We treat patients with ultrasound through an open water basin. You design its flexible floor, which lies on the skin and lets the sound through. Heights count from the skin, z = 0.

The lower frame has a round opening of 330 mm at z = 62 to 65, and an upright rim whose top edge is at z = 81, 440 mm across outside. A foam ring, 422 to 448 mm across, presses down on that edge from an upper frame at z = 86.

A treatment head dips in. Its lower rim reaches 130.5 mm from its middle, with a 5 mm edge radius, and must be able to touch the floor all round when centred. Water stands up to 165 mm deep over the floor, about 1.6 kPa. The floor mustn't slip out of the frames. Body-warm skin below, 700 kHz sound throughout. 150 a year.

Sound must hardly notice this piece, so it is a soft TPE that carries sound much as water does, only 1.5 mm thick. It is injection moulded as a bowl. A flat sheet would have to stretch 81 mm down, and would thin and wrinkle in the beam.

The floor's corner lies at 140 mm radius and is rounded 20 mm. It stays flat to 126 mm, so the head's rounded rim comes down on it all round. The wall then leans outward to 162 mm and passes the frame's opening with at least 2.5 mm to spare while the bowl is empty; the lean also frees it from the mould.

A flat rim runs out over the lower frame, where the foam clamps it. At its edge a bead, 4 mm wide and 4 mm deep, hooks down outside the frame, so the rim can't pull inward. Water loads the wall with only 0.0016 × 162 / 1.5 = 0.17 MPa. That won't tear it, but so soft a TPE, of about 2 MPa stiffness, gives way. At the frame's opening the water is 103 mm deep, 0.001 MPa, and would swell a free wall by 0.001 × 162² / (1.5 × 2) = 9 mm. The filled bowl therefore leans on the opening, and both edges of that opening must be rounded by 1 mm before the frame is made, or they can chafe the wall through.

CAD program (FreeCAD, mm):

```python
"""Membrane. The skin, z = 0 in the brief, is at z = 1150 here."""

import math
import FreeCAD as App
import Part
from FreeCAD import Vector

Z = Vector(0, 0, 1)


def outline(points):
    """A face through (x, z) or (x, z, corner radius), counter-clockwise."""
    spots, runs = [Vector(p[0], 0, p[1]) for p in points], []
    for k, spot in enumerate(spots):
        a = (spot - spots[k - 1]).normalize()
        b = (spots[(k + 1) % len(spots)] - spot).normalize()
        turn = a.getAngle(b)
        inward = (b - a).normalize()
        r = points[k][2] if len(points[k]) > 2 else 0
        reach = r * math.tan(turn / 2)
        middle = spot + inward * (r * (1 / math.cos(turn / 2) - 1))
        runs.append((spot - a * reach, middle, spot + b * reach, r))
    edges = []
    for before, (start, middle, end, r) in zip(runs[-1:] + runs, runs):
        if (start - before[2]).Length > 1e-6:
            edges.append(Part.LineSegment(before[2], start).toShape())
        if r:
            edges.append(Part.Arc(start, middle, end).toShape())
    return Part.Face(Part.Wire(edges))


def turned(profile):
    """Revolves a profile (r, z) about z."""
    return outline(profile).revolve(Vector(0, 0, 0), Z, 360)


BASIN = dict(r=226, mouth=165, lower=1212, seat=1231)
MEMBRANE = dict(low=1150, r=140, corner=20, wall=1.5, bead=4)


def membrane_profile():
    """A bowl with a flat rim, which the two frames pinch; its bead hooks over the lower frame's edge, and can't pull through. Its floor takes the head's whole rim."""
    rim, edge, r, t = BASIN["seat"], BASIN["r"] - 2, BASIN["mouth"] - 3, MEMBRANE["wall"]
    low, floor, corner, bead = MEMBRANE["low"], MEMBRANE["r"], MEMBRANE["corner"], MEMBRANE["bead"]
    lower = BASIN["lower"]
    return [
        (0, low),
        (floor, low, corner),
        (r, lower, 30),
        (r + 3, rim, 3),
        (edge - bead, rim),
        (edge - bead + 0.3, rim - bead),
        (edge - 0.3, rim - bead),
        (edge, rim + t),
        (r + 3 - 0.86 * t, rim + t, 3 + t),
        (r - 0.97 * t, lower + 0.25 * t, 30 - t),
        (floor - 0.71 * t, low + t, corner - t),
        (0, low + t),
    ]


profile = membrane_profile()

result = turned(profile)
Part.show(result)
```
